The drive and steering unit of a small automatic truck hangs from a removable deck plate. One bearer on each side joins that deck to the chassis. Lengths run forward from the front face of the steel bulkhead.

- The bearer stands on a 20 mm steel shelf and meets the bulkhead at its rear end.
- The deck's underside is 57 mm above the shelf.
- The deck is 20 mm thick. Three M10 × 40 screws come down through it at 22, 89 and 156 mm, all on one line.
- The deck's front edge is 188 mm ahead of the bulkhead; the bearer should stay behind it.
- The drive wheel pushes the deck up, away from the bearer. With braking while steered sideways, one side sees up to 4.5 kN.
- The deck comes off for service of the slewing ring.
- 600 a year.

The wheel lifts the deck, so the screws work in tension: 4.5 kN over three is 1.5 kN each. What matters is good thread and a stiff, straight edge for the deck to lie on.

I use a plain bar shape, 177 × 57 mm, laser-cut from 25 mm S355 and stood on edge. It is welded to the shelf along its foot and to the bulkhead at its end. The three M10 holes are tapped into the top edge, where 25 mm of thickness leaves 7.5 mm of steel on each side. They are 26 mm deep, and the screws reach 20 mm in. An angle's flange would be too thin for that much thread.

CAD program (build123d, mm):

```python
"""Deck bearer. x runs forward, with the bulkhead's front face at x = 123; y is up from the shelf, z across the thickness."""

from build123d import *

CHANNEL_W = 100
OUTER_X = 58
WALL_X = OUTER_X + CHANNEL_W / 2
WALL_T = 15
FACE_X = WALL_X + WALL_T
DECK_Z = 270
BEARER_T = 25
BEARER_FRONT = 300
DECK_SCREW_XS = (145, 212, 279)
SHELF_Z = 193
SHELF_T = 20


def side(s, x, y, z):
    """A place facing up, along +y (s = 1), or down (s = -1)."""
    return Plane((x, y, z), x_dir=(-s, 0, 0), z_dir=(0, s, 0)).location


def patch(x0, x1, y0, y1, r=0, mode=Mode.ADD):
    with Locations(((x0 + x1) / 2, (y0 + y1) / 2)):
        RectangleRounded(abs(x1 - x0), abs(y1 - y0), r, mode=mode) if r else Rectangle(abs(x1 - x0), abs(y1 - y0), mode=mode)


def block(x0, x1, y0, y1, z0, z1, r=0, mode=Mode.ADD):
    with BuildSketch(Plane.XY.offset(z0)) as s:
        patch(x0, x1, y0, y1, r)
    extrude(s.sketch, z1 - z0, mode=mode)


def bore(places, d, depth):
    """Holes into faces whose normals are the places' z."""
    with Locations(*places):
        Cylinder(d / 2, depth, align=(Align.CENTER, Align.CENTER, Align.MAX), mode=Mode.SUBTRACT)


BEARER_H = DECK_Z - SHELF_Z - SHELF_T

with BuildPart() as p:
    block(FACE_X, BEARER_FRONT, 0, BEARER_H, 0, BEARER_T)
    bore([side(1, x, BEARER_H, BEARER_T / 2) for x in DECK_SCREW_XS], 10, 26)

result = p.part
```
